The moving part of a linear stage, 450 a year, runs in an open channel 48 mm wide and presents a tool face 36 mm above the body's underside, the datum for all heights; the end plates stand 370 mm apart and 305 mm of travel is needed. It rides on four rollers, 16 mm across and 8 wide, at height 17 and 15.7 mm either side of the middle, on studs with 6 × 11 mm shanks and flanges 8 × 1 mm, two of them turned with a 2.5 mm key from the tool face and locked from the side; along the middle at height 22 run the screw, its nut (13 mm across, with a three-cornered flange on a 19.05 mm screw circle) and, at the motor end, a 13 mm coupling that reaches 27 mm in from the plate; at the other end a 14 mm collar reaches 2.3 mm in. The channel's floor is at 7.5 over the middle 32 mm and slopes up to ledges at 10, its walls carry 4 mm guide rods at height 17, 24.7 mm either side of the middle, and end at 26.5, tool plates use M6 on 50 × 25 mm, a 4 × 3 mm home magnet faces the motor at height 30.4, 19.2 mm off the middle, and one roller can push 310 N along its stud.

The travel fixes the length: 370 − 305 = 65 mm. I mill the carriage in one piece from 6061, a table 8.5 mm thick over the walls and a keel 43 mm wide in the channel, so no joint lies between tool face and stud seats. It clears the walls' tops by 1 mm and the floor by 0.7 mm.

A 14 mm tunnel takes the nut and, at home, the coupling. The roller pockets come within 0.1 mm of it, so a 6 mm slot joins each pair and removes that sliver. The four stud seats are reamed in one set-up from below. Holes of 3.4 mm above them admit the key, and M3 holes from one side lock the two adjustable studs.

The tool face has M6 on a 12.5 mm grid. The outer rows go through. Inner ones are blind, only 4.5 mm deep over the tunnel and 3.5 mm over the nut's flange, so no screw reaches the drive. The magnet sits 0.3 mm below the end face, which therefore takes the stop.

The part in CadQuery (millimetres):

```python
"""Carriage. The tool face has M6 on a 12.5 grid, of which 50 x 25 take the adapter plates; screws go in 8 at most, 4.5 over the tunnel and 3.5 over the nut's flange."""

import math
import cadquery as cq

PITCH = {1.6: 0.35, 2: 0.4, 2.5: 0.45, 3: 0.5, 4: 0.7, 6: 1.0, 13: 0.5}
CLEAR = {1.6: 1.8, 2: 2.4, 2.5: 2.9, 3: 3.4, 6: 6.6}
RUN_OUT = 3
LEAD_IN = 0.3
REAM_STOCK, REAM_SHORT = 0.2, 0.5  # a blind reamed hole is drilled this much smaller and deeper
GRID = 25  # the tool face has its M6 at half of this
AXIS_H = 22
ROD_X = 24.7
ROD_H = 17
SENSOR_AT = (23.2, 8.4)
HALL_X = -4
CARRIAGE, CARRIAGE_T, CARRIAGE_H = 65, 8.5, 27.5
KEEL_W, KEEL_L, KEEL_LOW, KEEL_CHAMFER = 43, 58, 8.2, 6
EDGE_HOLE_X = 29
TUNNEL = 14  # takes the nut, and the coupling at home
THREAD_IN_KEEL, THREAD_OVER_TUNNEL, THREAD_OVER_NUT, FACE_RUN_OUT = 8, 4.5, 3.5, 1.5  # blind holes of the tool face
MAGNET_T = 3
MAGNET_SEAT = 4.1
MAGNET_SUNK = 0.3  # below the carriage's end, so that the magnet never takes the stop
MAGNET_X, MAGNET_H = SENSOR_AT[0] + HALL_X, AXIS_H + SENSOR_AT[1]  # in line with the Hall switch
ROLLER_W = 8
ROLLER_REACH = 9
ROLLER_X, ROLLER_Y = ROD_X - ROLLER_REACH, 18.75
POCKET_D, POCKET_NECK = 17.2, 6
STUD_D = 6
STUD_L = 11
STUD_FLANGE_T = 1
STUD_SHORT = 0.3
LOCK_H = 30
LOCK_X = 23
NUT_CIRCLE, NUT_CORNER, NUT_RECESS = 19.05, 3, 6  # three screws on 3/4 inch; the flange lies in the carriage's front
NUT_THREAD = 6
NUT_PLAY = 0.4
FACE_H = CARRIAGE_H + CARRIAGE_T
POCKET_H = ROD_H + ROLLER_W / 2 + STUD_FLANGE_T
NUT_Y = NUT_RECESS - CARRIAGE / 2


def four(x, y):
    return [(-x, -y), (x, -y), (x, y), (-x, y)]


def polar(radius, angle):
    return radius * math.cos(math.radians(angle)), radius * math.sin(math.radians(angle))


def three(radius):
    return [polar(radius, angle) for angle in (30, 150, 270)]


STUDS = four(ROLLER_X, ROLLER_Y)
NUT_SCREWS = three(NUT_CIRCLE / 2)
CARRIAGE_M6 = [(i * GRID / 2, k * GRID / 2) for i in range(-2, 3) for k in range(-2, 3)]
CARRIAGE_M3 = [(i * GRID / 2, k * GRID / 4) for i in range(-2, 3) for k in (-3, -1, 1, 3) if abs(i * k) != 3] + four(EDGE_HOLE_X, ROLLER_Y)


def face_threads(holes):
    """The holes of the tool face by their depth: through beside the keel, blind over it, so that no screw reaches nut or coupling."""
    groups = {}
    for x, y in holes:
        if abs(x) > KEEL_W / 2:
            deep = CARRIAGE_T
        elif y == -GRID:
            deep = THREAD_OVER_NUT
        else:
            deep = THREAD_IN_KEEL if x else THREAD_OVER_TUNNEL
        groups.setdefault(deep, []).append((x, y))
    return groups


def both_sides(right):
    return right + [(-x, y) for x, y in reversed(right)]


KEEL_SECTION = both_sides([(KEEL_W / 2 - KEEL_CHAMFER, KEEL_LOW), (KEEL_W / 2, KEEL_LOW + KEEL_CHAMFER), (KEEL_W / 2, CARRIAGE_H)])


def blind_thread(body, face, points, d, deep, run_out=None):
    return (
        body.copyWorkplane(face)
        .pushPoints(points)
        .hole(d, deep)
        .pushPoints(points)
        .hole(d - PITCH[d], deep + (run_out or RUN_OUT * PITCH[d]))
    )


def blind_seat(d, deep):
    """A reamed bore with its lead-in that ends in its drill's point, upwards from the origin."""
    r = (d - REAM_STOCK) / 2
    end = deep + REAM_SHORT
    return (
        cq.Workplane("XZ")
        .polyline([
            (0, 0),
            (d / 2 + LEAD_IN, 0),
            (d / 2, LEAD_IN),
            (d / 2, deep),
            (r, deep),
            (r, end),
            (0, end + r * math.tan(math.radians(20))),
        ])
        .close()
        .revolve(360, (0, 0, 0), (0, 1, 0))
    )


nut_seat = cq.Workplane("XZ", origin=(0, NUT_Y, AXIS_H))
tool_face = cq.Workplane("XY", origin=(0, 0, FACE_H))

keel = cq.Workplane("XZ").polyline(KEEL_SECTION).close().extrude(KEEL_L / 2, both=True)
carriage = (
    cq.Workplane("XY", origin=(0, 0, CARRIAGE_H))
    .box(CARRIAGE, CARRIAGE, CARRIAGE_T, centered=(True, True, False))
    .union(keel)
)

carriage = (
    carriage.copyWorkplane(nut_seat)
    .polyline(NUT_SCREWS)
    .close()
    .offset2D(NUT_CORNER + NUT_PLAY)
    .cutBlind(NUT_RECESS)
)
carriage = carriage.copyWorkplane(nut_seat).pushPoints([(0, 0)]).hole(TUNNEL, 2 * CARRIAGE)
carriage = blind_thread(carriage, nut_seat, NUT_SCREWS, 3, NUT_THREAD)

# pockets of the rollers
carriage = (
    carriage.copyWorkplane(cq.Workplane("XY", origin=(0, 0, KEEL_LOW)))
    .pushPoints(STUDS)
    .circle(POCKET_D / 2)
    .cutBlind(POCKET_H - KEEL_LOW)
    .pushPoints([(0, -ROLLER_Y), (0, ROLLER_Y)])
    .rect(2 * ROLLER_X, POCKET_NECK)
    .cutBlind(POCKET_H - KEEL_LOW)
)
stud_seat = blind_seat(STUD_D, STUD_L + STUD_SHORT)
for x, y in STUDS:
    carriage = carriage.cut(stud_seat.translate((x, y, POCKET_H)))

# for the key of the eccentrics, and to press the plain studs out
carriage = carriage.copyWorkplane(tool_face).pushPoints(STUDS).hole(CLEAR[3], CARRIAGE_T)

for d, holes in ((6, CARRIAGE_M6), (3, CARRIAGE_M3)):
    for deep, points in face_threads(holes).items():
        carriage = blind_thread(carriage, tool_face, points, d, deep, FACE_RUN_OUT)

carriage = (
    carriage.copyWorkplane(cq.Workplane("ZY", origin=(-CARRIAGE / 2, 0, LOCK_H)))
    .pushPoints([(0, -ROLLER_Y), (0, ROLLER_Y)])
    .cboreHole(3, CLEAR[3], CARRIAGE / 2 - LOCK_X, CARRIAGE / 2 - ROLLER_X)
)
carriage = (
    carriage.copyWorkplane(cq.Workplane("ZX", origin=(MAGNET_X, CARRIAGE / 2, MAGNET_H)))
    .pushPoints([(0, 0)])
    .hole(MAGNET_SEAT, MAGNET_T + MAGNET_SUNK)
)

result = carriage
```
